The battery of a camera quadcopter, 190.8 mm long, 75.6 mm wide and 1.8 kg, rides on a plate carried by six posts tapped M3; 2,000 plates are needed a year. Measured from the aircraft's centre with x pointing aft, the posts stand at (-54, ±30), (66, ±21) and (112, ±21), the battery reaches from x = -65 to 126 on two rubber strips 12 mm wide and 165 mm long, centred at x = 35, y = ±31, and two 35 mm straps centred at x = 0 and 43 pass under the plate and round the battery. It works outdoors in dry weather and must carry 55 N in a 3 g manoeuvre, with no screw head standing up under the battery and no strap creeping aft.

Everything here lies in one plane, so I cut the plate flat by laser from 2.5 mm 6061 and anodise it.

Under the straps it is exactly as wide as the battery, 75.6 mm, so the webbing runs straight from one to the other. It turns under the plate round the lower edges, which would chafe it through if they stayed square as the laser cuts them. So I round the lower edge of the whole outline to 0.5 mm before the plate is anodised. Just behind the rear strap it widens to 86 mm, and those shoulders stop the rear strap from creeping aft. They do nothing for the front strap, which could creep 8 mm before it met the rear one. So each edge has a lug between the straps, from x = 18.5 to 24.5 and out to y = ±43, which the front strap meets within 1 mm.

Four windows of 32 x 48 mm take out about 41 g. They leave a rail at least 13.8 mm wide along each side, right under the rubber strips. The longest span between posts is 120 mm. If all 55 N acted at its middle, the two rails would see 55 x 120 / 4 / 28.7 = 57 MPa, well within 6061.

The six screw holes are countersunk to 6.7 mm from above, so the heads end flush.

The model, in CadQuery:

```python
"""Battery plate."""

import cadquery as cq

PLATE_T = 2.5
TOP_FRONT, TOP_REAR, TOP_Y = -70, 132, 43
TOP_WINDOW, TOP_WINDOWS_X = (32, 48), (-32, 5, 42, 89)
STANDOFFS = [(x, side * y) for x, y in ((-54, 30), (66, 21), (112, 21)) for side in (-1, 1)]
M3_CLEAR = 3.4
M3_SINK = 6.7
CELL_L = 70.2
LINK_T = 0.5
PAPER_T = 0.3
LINER_T = 1.5
SLEEVE_T = 0.4
CORE_W = CELL_L + 2 * (LINK_T + PAPER_T)
PACK_W = CORE_W + 2 * (LINER_T + SLEEVE_T)
STRAPS_X = (0, 43)
STRAP_W = 35
EDGE_R = 0.5  # the straps turn round the lower edges


def both_sides(half):
    """An outline that is symmetric about x, from its corners on the +y side."""
    return half + [(x, -y, r) for x, y, r in reversed(half) if y]


last = STRAPS_X[-1] + STRAP_W / 2 + 1
lug = STRAPS_X[0] + STRAP_W / 2 + 1, STRAPS_X[-1] - STRAP_W / 2 - 1  # between the straps; stops the front one
corners = both_sides([
    (TOP_FRONT, 20, 6), (STANDOFFS[0][0] - 4, PACK_W / 2, 8),
    (lug[0], PACK_W / 2, 1), (lug[0], TOP_Y, 2), (lug[1], TOP_Y, 2), (lug[1], PACK_W / 2, 1), (last, PACK_W / 2, 3),
    (last + 6, TOP_Y, 3), (TOP_REAR, TOP_Y, 5)])

plate = cq.Workplane("XY").polyline([(x, y) for x, y, _ in corners]).close().extrude(PLATE_T)
for x, y, r in corners:
    plate = plate.edges(cq.selectors.NearestToPointSelector((x, y, PLATE_T / 2))).fillet(r)
plate = plate.faces("<Z").edges().fillet(EDGE_R)

windows = (
    cq.Workplane("XY")
    .pushPoints([(x, 0) for x in TOP_WINDOWS_X])
    .rect(*TOP_WINDOW)
    .extrude(PLATE_T)
    .edges("|Z")
    .fillet(6)
)

result = (
    plate.cut(windows)
    .copyWorkplane(cq.Workplane("XY", origin=(0, 0, PLATE_T)))
    .pushPoints(STANDOFFS)
    .cskHole(M3_CLEAR, M3_SINK, 90)  # flush under the pack
)
```
